This gear sits on a servomotor and drives the first axis of a robot, 1,500 robots a year.

Distances run from the motor's mounting face.
- Motor shaft: Ø22, 44 mm long, with a larger journal up to 3 mm. Its key is 6 mm wide, reaches from 8 to 32 mm, and its top is 13.5 mm from the axis. The shaft's end has an M8 thread, 20 deep.
- Mating gear: module 2, 64 teeth, 16 mm wide, from 69 to 85 mm. The axes are 84 mm apart.
- Room: a round hole of 54 mm, 90 mm deep.
- Motor torque up to 30 N m, in both directions, at up to 3,920 rpm, in gear oil.
- Gear and motor must come out together, upward.

An 84 mm centre distance with 64 teeth of module 2 leaves 20 teeth for this gear. Its tip diameter is 44 mm.

At 30 N m the tooth force is 30/0.020 = 1,500 N. Over 16 mm of contact, with a form factor of 0.32, tooth bending is 1,500/(16 × 2 × 0.32) = 146 MPa. Constant reversing also wears the flanks, so I use 16MnCr5, hobbed and case-hardened, with the bore ground afterwards.

The teeth are 20 mm wide, from 67 to 87 mm, which covers the mating gear by 2 mm at each end. The hub is Ø34, just under the 35 mm root, so the hob runs out freely. It starts at 4 mm, clear of the journal.

The keyway is open at the motor's end. Its other end, at 35 mm, opens into a recess of Ø28.5, turned in the bore from 35 to 44 mm. Without it the keyway would stop in solid metal, where a slotting tool can't run out, and the grinding wheel would have no room at the bore's shoulder at 44 mm. The keyway's corners lie 14.1 mm from the axis, just inside the recess's 14.25 mm, and 2.75 mm of hub wall is left. An M8 screw through the middle draws the gear onto the shaft; its head lies in a Ø14.5 recess, 10 mm deep, inside the teeth.

The part in CadQuery (millimetres):

```python
"""A1 pinion. z runs upward from the robot's foot; the motor's mounting face lies at z = 420 and its shaft points down, so a distance from that face is 420 - z."""

import math
import cadquery as cq

LEAD = 0.5  # lead-in chamfer
M8_CLEAR = 9


def spaced(count, start=0):
    return tuple(start + k * 360 / count for k in range(count))


MOTOR_SHAFT_D, MOTOR_SHAFT_L = 22, 44
KEY_W = 6
KEY_TOP = 13.5
INPUT_START = 4
INPUT_SEAT = 77
MODULE = 2
PINION_TEETH = 20
A1_MOTOR_Z = 420
PINION_Z, PINION_HUB, PINION_FACE = 333, 34, 20


def turned(profile):
    """A (radius, height) profile revolved about the z axis."""
    return cq.Workplane("XZ").polyline(profile).close().revolve(360, (0, 0, 0), (0, 1, 0))


def stepped(*steps, lead=LEAD):
    """One side of a turned profile from (diameter, from, to) steps; the two ends of the row are chamfered by lead."""
    side = [(d / 2, z) for d, *ends in steps for z in ends]
    (r0, z0), (r1, z1) = side[0], side[-1]
    way = math.copysign(abs(lead), z1 - z0)
    return [(r0 - lead, z0), (r0, z0 + way), *side[1:-1], (r1, z1 - way), (r1 - lead, z1)] if lead else side


BACKLASH = 0.08


def tooth_gap(teeth, module=1.0, shown=5):
    """One side of an involute tooth gap about the x axis, as (radius, angle) from the root to past the tip."""
    pitch = module * teeth / 2
    base, root = pitch * math.cos(math.radians(20)), pitch - 1.25 * module
    involute = lambda r: math.tan(math.acos(base / r)) - math.acos(base / r)
    start = max(base, root + 0.3 * module)
    radii = [start + (pitch + 1.1 * module - start) * k / (shown - 1) for k in range(shown)]
    flank = [(r, (math.pi * module + BACKLASH * module) / (4 * pitch) - involute(pitch) + involute(r)) for r in radii]
    return [(root, flank[0][1] - 0.18 * module / root), *flank]


def cut_teeth(body, teeth, low, width):
    """Cuts the gaps of a spur gear, with a tooth on the x axis."""
    side = [(r * math.cos(a), r * math.sin(a)) for r, a in tooth_gap(teeth, MODULE)]
    other = [(x, -y) for x, y in reversed(side)]
    gap = (
        cq.Workplane("XY", origin=(0, 0, low))
        .moveTo(*side[0])
        .lineTo(*side[1])
        .spline(side[2:], includeCurrent=True)
        .lineTo(*other[0])
        .spline(other[1:-1], includeCurrent=True)
        .lineTo(*other[-1])
        .close()
        .extrude(width)
    )
    for a in spaced(teeth, 180 / teeth):
        body = body.cut(gap.rotate((0, 0, 0), (0, 0, 1), a))
    return body


PINION_TOP = A1_MOTOR_Z - INPUT_START
PINION_OUT = stepped((MODULE * (PINION_TEETH + 2), PINION_Z, PINION_Z + PINION_FACE), (PINION_HUB, PINION_Z + PINION_FACE, PINION_TOP))
KEYWAY_L, KEYWAY_TOP = 31, KEY_TOP + 0.3
RUNOUT_D, RUNOUT_Z = 28.5, PINION_TOP - KEYWAY_L  # recess where the slotting tool and the grinding wheel run out
PINION_IN = stepped((14.5, PINION_Z, A1_MOTOR_Z - INPUT_SEAT), (M8_CLEAR, A1_MOTOR_Z - INPUT_SEAT, A1_MOTOR_Z - MOTOR_SHAFT_L),
                    (RUNOUT_D, A1_MOTOR_Z - MOTOR_SHAFT_L, RUNOUT_Z), (MOTOR_SHAFT_D + 0.02, RUNOUT_Z, PINION_TOP), lead=-LEAD)

pinion = turned(PINION_OUT + PINION_IN[::-1])
pinion = cut_teeth(pinion, PINION_TEETH, PINION_Z, PINION_FACE)
keyway = cq.Workplane("XY", origin=(0, 0, PINION_TOP - KEYWAY_L)).box(KEYWAY_TOP, KEY_W, KEYWAY_L, centered=(False, True, False))
pinion = pinion.cut(keyway)

result = pinion
```
